The tray houses a circuit board and a sensor on a robot's turntable, 120 a year. Coordinates (u, v) count from the turning axis, heights from the tray's underside. It sits on an arm with M4 threads at u = -8, 40 and 85, v = 88. A cover slips over it: inside 15 mm high and 122 mm wide, from u = -40 to a half-round end about (157, 31), held by M3 screws at height 8, at u = -18 and 132 on the low-v side and 16 and 62 on the other. Two M4 screws at (108, 88) and (126, 88) come down through the cover and hold a cable support. The board needs M3 threads at (70, -14), (70, 38), (130, 38) and (115, -14), with its underside at height 6. The inductive sensor, on M3 screws at (19.8, 34.5) and (19.8, 42.5), looks down and needs 28 mm along u and 22 mm along v free of metal about (19.8, 57.5). Cables leave by a 16 mm grommet at (143, 68).

Threads are needed in the floor, the top and the sides, so the tray is pocketed from one 6061 plate. The floor is 3 mm thick and the rim 8 mm, enough for the cover's side screws and for M4 threads from above.

The rim is 15 mm high and meets the cover's roof. The cable support's screws therefore clamp the cover against solid metal. Where the arm's screws go, the rim is cut down to 8 mm, so that their 4 mm heads stay 3 mm under the roof.

Four bosses, 8 mm across and 3 mm high, are left standing in the pocket. They bring the board to height 6 and make its M3 threads 6 mm long. A window in the floor frees the sensor's field, and the outside is 0.05 mm smaller all round than the cover's inside.

The model, in CadQuery:

```python
"""Tray."""

import math
import cadquery as cq


def polar(radius, angle, centre=(0, 0)):
    return (centre[0] + radius * math.cos(math.radians(angle)), centre[1] + radius * math.sin(math.radians(angle)))


def grid(firsts, seconds):
    return [(a, b) for a in firsts for b in seconds]


PITCH = {3: 0.5, 4: 0.7, 5: 0.8, 6: 1, 8: 1.25, 12: 1.75}
CLEARANCE = {3: 3.4, 4: 4.5, 5: 5.5, 6: 6.6, 8: 9}
COUNTERBORE = {3: 6.5, 4: 8, 5: 9.5, 6: 11}
PEDESTAL_R = 76
INDEX_T = 8
TRAY_H = 17
TRAY_SKIN = 2
TRAY_START, TRAY_END, TRAY_V, TRAY_R = -42, 157, 31, 63
TRAY_FLOOR, TRAY_RIM, TRAY_SEAT, TRAY_GROMMET = 3, 8, 8, (16, 13, 19, 1)
TRAY_SIDE_US, TRAY_BACK_US, TRAY_SIDE_UP, TRAY_PORT = (-18, 132), (16, 62), 8, (143, 68)
ARM_V, ARM_T, ARM_SCREW_US = PEDESTAL_R + INDEX_T, 8, (-8, 40, 85)
RAMP_SCREW_US = (108, 126)
TRAY_BOARD_AT = (100, 12)
TRAY_BOARD_HOLES = [(-30, -26), (-30, 26), (30, 26), (15, -26)]
TRAY_BOSS = (8, 3)
REACH_SENSOR_HOLES = grid((12, 20), [0])
REACH_HOME_R = 58
REACH_HOME_WAY = 70
REACH_WINDOW, REACH_WINDOW_AT = (22, 28), (-3, 0)  # it keeps the floor out of that sensor's field


def top(z):
    return cq.Workplane("XY", origin=(0, 0, z))


def shifted(points, by):
    return [(a + by[0], b + by[1]) for a, b in points]


def drill(plane, points, d, depth):
    return plane.pushPoints(points).circle(d / 2).extrude(-depth)


def tray_outline(inset, height, z=0):
    radius = TRAY_R - inset
    return (
        top(z)
        .moveTo(TRAY_END, TRAY_V - radius)
        .threePointArc((TRAY_END + radius, TRAY_V), (TRAY_END, TRAY_V + radius))
        .lineTo(TRAY_START + inset, TRAY_V + radius)
        .lineTo(TRAY_START + inset, TRAY_V - radius)
        .close()
        .extrude(height)
        .edges("|Z and <X")
        .fillet(max(12 - inset, 5))
    )


def reach_sensor_place():
    return cq.Workplane(cq.Plane((*polar(REACH_HOME_R, REACH_HOME_WAY), TRAY_FLOOR), xDir=(0, -1, 0), normal=(0, 0, 1)))


height, inset = TRAY_H - TRAY_SKIN, TRAY_SKIN + 0.05
tray = tray_outline(inset, height).cut(tray_outline(TRAY_SKIN + TRAY_RIM, height, TRAY_FLOOR))

arm_screws = grid(ARM_SCREW_US, [ARM_V + ARM_T / 2])
tray = tray.cut(drill(top(height), arm_screws, CLEARANCE[4], height))
tray = tray.cut(top(TRAY_SEAT).pushPoints(arm_screws).slot2D(20, COUNTERBORE[4], 90).extrude(height))

ramp_screws = grid(RAMP_SCREW_US, [ARM_V + ARM_T / 2])
tray = tray.cut(drill(top(height), ramp_screws, 4, 10))
tray = tray.cut(drill(top(height), ramp_screws, round(4 - PITCH[4], 1), 10 + 3 * PITCH[4]))

front = cq.Workplane("XZ", origin=(0, TRAY_V - TRAY_R + inset, 0))
back = cq.Workplane("ZX", origin=(0, TRAY_V + TRAY_R - inset, 0))
tray = tray.cut(drill(front, grid(TRAY_SIDE_US, [TRAY_SIDE_UP]), 3, TRAY_RIM))
tray = tray.cut(drill(back, grid([TRAY_SIDE_UP], TRAY_BACK_US), 3, TRAY_RIM))

tray = tray.cut(drill(top(TRAY_FLOOR), [TRAY_PORT], TRAY_GROMMET[0], TRAY_FLOOR))

window = (
    reach_sensor_place()
    .center(*REACH_WINDOW_AT)
    .rect(*REACH_WINDOW)
    .extrude(-TRAY_FLOOR)
    .edges("|Z")
    .fillet(5)
)
tray = tray.cut(window)
tray = tray.cut(drill(reach_sensor_place(), REACH_SENSOR_HOLES, 3, TRAY_FLOOR))

board_holes = shifted(TRAY_BOARD_HOLES, TRAY_BOARD_AT)
tray = tray.union(top(TRAY_FLOOR).pushPoints(board_holes).circle(TRAY_BOSS[0] / 2).extrude(TRAY_BOSS[1]))
tray = tray.cut(drill(top(TRAY_FLOOR + TRAY_BOSS[1]), board_holes, 3, TRAY_FLOOR + TRAY_BOSS[1]))

result = tray
```
